Tap water cools the cast chamber of a spice mill. It runs in a recess round the chamber's wall, and this part closes the recess. Heights are in mm from the chamber's underside, bearings from its powder outlet.

- Recess: bordered by lands 3 wide on Ø181.4, at heights 2.5 to 5.5 and 75 to 78. Its ends meet a solid sector of 80°, centred on the outlet. The rim overhangs at 79.
- Below the lower land the chamber has a 2.5 weld groove; the underside is faced after welding.
- Pressure: 1 bar in use, 3 bar in the leak test.
- Two water bosses with Ø13 necks enter at ±90°, height 46.
- Welded to the outside: lid clamps at ±60°, height 35, each pulling up with an estimated 1 kN at 114 from the axis; a switch pad at 142°; the lid's hinge at 180°.
- It is wiped down daily and must not rust.
- Make 1,500 a year.

A strip of 304 sheet, cut flat by laser with its two holes and then rolled, closes the recess without press tools.

It is 2.28 mm thick and Ø186 outside, so its inner face lies on the chamber's lands. Water hardly loads it: 0.1 × 91 / 2.28 = 4 MPa at 1 bar, and 12 MPa in the test. The clamps ask more. Each pulls with about 1,000 N at 114 − 93 = 21 mm from the surface, which is 21 N·m on the sheet. The local bending there is still to be tested.

The band covers 279.2°, which leaves a gap of about 0.6 mm at each end for the weld to the solid sector. It is 78 mm high and stops 1 mm short of the rim. Its lower edge closes the chamber's weld groove from outside, so the seam lies above the face that is turned later. The Ø13.3 holes give the boss necks 0.3 mm of play before welding.

The part in CadQuery (millimetres):

```python
"""Water band."""

import math

import cadquery as cq

FOOT_H = 15
BASE_H = 47
STEP_H = 5
JACKET_H = 231.5
JACKET_Z = FOOT_H + BASE_H + STEP_H
JACKET_END_PLAY = 0.5  # under the chamber, which seats on the motor alone
BOWL_Z = JACKET_Z + JACKET_H + JACKET_END_PLAY
BOWL_H = 89
BOWL_D = 186
RIM_H = 10
RIM_BLEND = 1
OUTLET_ARC = 80
BAND_T = 2.28
BAND_H, BAND_ARC = BOWL_H - RIM_H - RIM_BLEND, 360 - OUTLET_ARC - 0.8
NIPPLE_Z = 345
BOSS_HOLE_D = 13.3


def arc_wall(inner, outer, arc):
    """Part of a ring, evenly about -x."""
    a = math.radians(180 - arc / 2)
    c, s = math.cos(a), math.sin(a)
    return (
        cq.Workplane("XY")
        .moveTo(inner * c, inner * s)
        .threePointArc((-inner, 0), (inner * c, -inner * s))
        .lineTo(outer * c, -outer * s)
        .threePointArc((-outer, 0), (outer * c, outer * s))
        .close()
    )


band = arc_wall(BOWL_D / 2 - BAND_T, BOWL_D / 2, BAND_ARC).extrude(BAND_H)
boss_holes = (
    cq.Workplane("XZ")
    .center(0, NIPPLE_Z - BOWL_Z)
    .circle(BOSS_HOLE_D / 2)
    .extrude(BOWL_D, both=True)
)

result = band.cut(boss_holes)
```
